Rollers enter a one-piece bearing ring through a radial hole, and something must then close it so that they roll on as if it were not there. Measure from the table axis along the hole, with the rollers' middle plane as zero height; mm.
- Hole: 6.000 diameter, from the ring's bore at radius 26.5 to its rim at 35, with a 0.4 x 45° countersink at the rim.
- Raceway: a 90° vee around the table axis, with its root at radius 28.83; rollers of 4 mm on a 52 circle.
- Pin: 3.01 diameter, hardened, upright through the hole's axis at radius 32.

A roller presses with up to 300 N. Nothing may stand out into the bore or past the rim. It must be possible to set it level and to draw it out again. 1,200 a year, in grease.

The plug is a piece of raceway, so it gets bearing steel: 100Cr6, turned, hardened and ground. It is pinned in its ring before the raceway is finished, and both are ground together. From then on it belongs to that ring.

The body is 5.995 mm, 0.005 mm free in the hole. A 6.3 mm head with a 45° underside stops in the countersink, which fixes the depth without measuring. At their middles, both ends lie 0.15 mm below the ring's bore and rim. But the outer end is flat and the rim round, so at the sides the head's edge lies only 0.01 mm below the rim, and a slightly shallow countersink would push it out. So the ring's rim, too, must be ground with the plug pinned in place; whatever stands out then comes off.

The vee is cut around the table axis, not straight across, so it follows the raceway's arc. A 1 mm groove clears its root. The cross hole is 3.00 mm, so the pin is 0.01 mm tight and carries the roller's push.

A slot 1 mm wide in the outer end takes a blade that sets the vee level. A 1.5 mm hole runs in from there to the cross hole, where a hook can catch once the pin is out.

CAD program (build123d, mm):

```python
"""Loading plug. Closes the loading hole, flush with the outer raceway. Origin: the table axis at the rollers' middle plane, the plug along +x."""

import math
from build123d import *

EDGE = 0.3  # edge break
MOUTH = 0.2  # chamfer of small holes
DRILL_POINT = 140
PIN_D = 3
ROLLER_D = 4
ROLLER_PCD = 52
VEE = ROLLER_D / math.sqrt(2)  # from the rollers' centre to each root of the raceways
ROOT_W, ROOT_DEPTH = 1, 0.2  # run-out in the raceways' roots
RACE_GAP = 1  # between hub and ring, on the radius
RING_D, RING_BORE = 70, ROLLER_PCD + RACE_GAP
PLUG_D, PLUG_PLAY, PLUG_SET_BACK = 6, 0.005, 0.15  # its ends lie under the ring's bore and rim
PLUG_HEAD_D, PLUG_SINK = 6.3, 0.4  # its head stops in the hole's countersink
PLUG_SLOT_W, PLUG_SLOT_DEPTH, PLUG_HOOK_D = 1, 0.7, 1.5  # a blade sets it level, and a hook draws it out
PIN_R = 32


def point_length(d):
    return d / 2 / math.tan(math.radians(DRILL_POINT / 2))


def hole_shape(*steps, mouth=EDGE, point=True):
    """A hole from z = 0 down, in steps of (diameter, depth), with a chamfered mouth and the drill's point."""
    first, last = steps[0], steps[-1]
    outline, top = [(0, 0), (first[0] / 2 + mouth, 0)], mouth
    for d, depth in steps:
        outline += [(d / 2, -top), (d / 2, -depth)]
        top = depth
    outline.append((0, -last[1] - point * point_length(last[0])))
    with BuildPart(mode=Mode.PRIVATE) as hole:
        with BuildSketch(Plane.XZ):
            Polygon(*dict.fromkeys(outline), align=None)
        revolve(axis=Axis.Z)
    return hole.part


def raceway(side, run_out=True):
    """Half section of a 90 degree raceway with its run-out; side 1 is the outer one, -1 the inner."""
    r = ROLLER_PCD / 2
    with BuildSketch(mode=Mode.PRIVATE) as vee:
        Polygon((r - VEE, 0), (r, -VEE), (r + VEE, 0), (r, VEE), align=None)
        if run_out:
            with Locations((r + side * (VEE + ROOT_DEPTH) / 2, 0)):
                Rectangle(VEE + ROOT_DEPTH, ROOT_W)
    return vee.sketch


FLIP = Location((0, 0, 0), (180, 0, 0))


def radial(r, angle, z):
    """A place on a round face about z, its own z pointing outward."""
    return Rot(0, 0, angle) * Pos(r, 0, z) * Rot(0, 90, 0)


PLUG_TIP, PLUG_END = RING_BORE / 2 + PLUG_SET_BACK, RING_D / 2 - PLUG_SET_BACK
PLUG_NECK = RING_D / 2 - PLUG_SINK - PLUG_PLAY / 2  # where its head begins, and where the head has its full size
PLUG_HEAD = PLUG_NECK + (PLUG_HEAD_D - PLUG_D + PLUG_PLAY) / 2
RUN_OUT_R = ROLLER_PCD / 2 + VEE + ROOT_DEPTH

r = (PLUG_D - PLUG_PLAY) / 2
with BuildPart() as plug:
    with BuildSketch():
        Polygon((PLUG_TIP, 0), (PLUG_END, 0), (PLUG_END, PLUG_HEAD_D / 2), (PLUG_HEAD, PLUG_HEAD_D / 2), (PLUG_NECK, r),
                (PLUG_TIP + EDGE, r), (PLUG_TIP, r - EDGE), align=None)
    revolve(axis=Axis.X)
    with Locations((RUN_OUT_R, 0)):
        Box(PLUG_D, 2 * PLUG_D, ROOT_W, align=(Align.MAX, Align.CENTER, Align.CENTER), mode=Mode.SUBTRACT)
    with BuildSketch(Plane.XZ):
        add(raceway(1, run_out=False))
    revolve(axis=Axis.Z, mode=Mode.SUBTRACT)
    with Locations([Pos(PIN_R, 0) * side * Pos(0, 0, r) for side in (Location(), FLIP)]):
        add(hole_shape((PIN_D, r), mouth=MOUTH, point=False), mode=Mode.SUBTRACT)
    with Locations(radial(PLUG_END, 0, 0)):
        Box(PLUG_SLOT_W, 2 * PLUG_D, 2 * PLUG_SLOT_DEPTH, mode=Mode.SUBTRACT)
        Hole(PLUG_HOOK_D / 2, PLUG_END - PIN_R)

result = plug.part
```
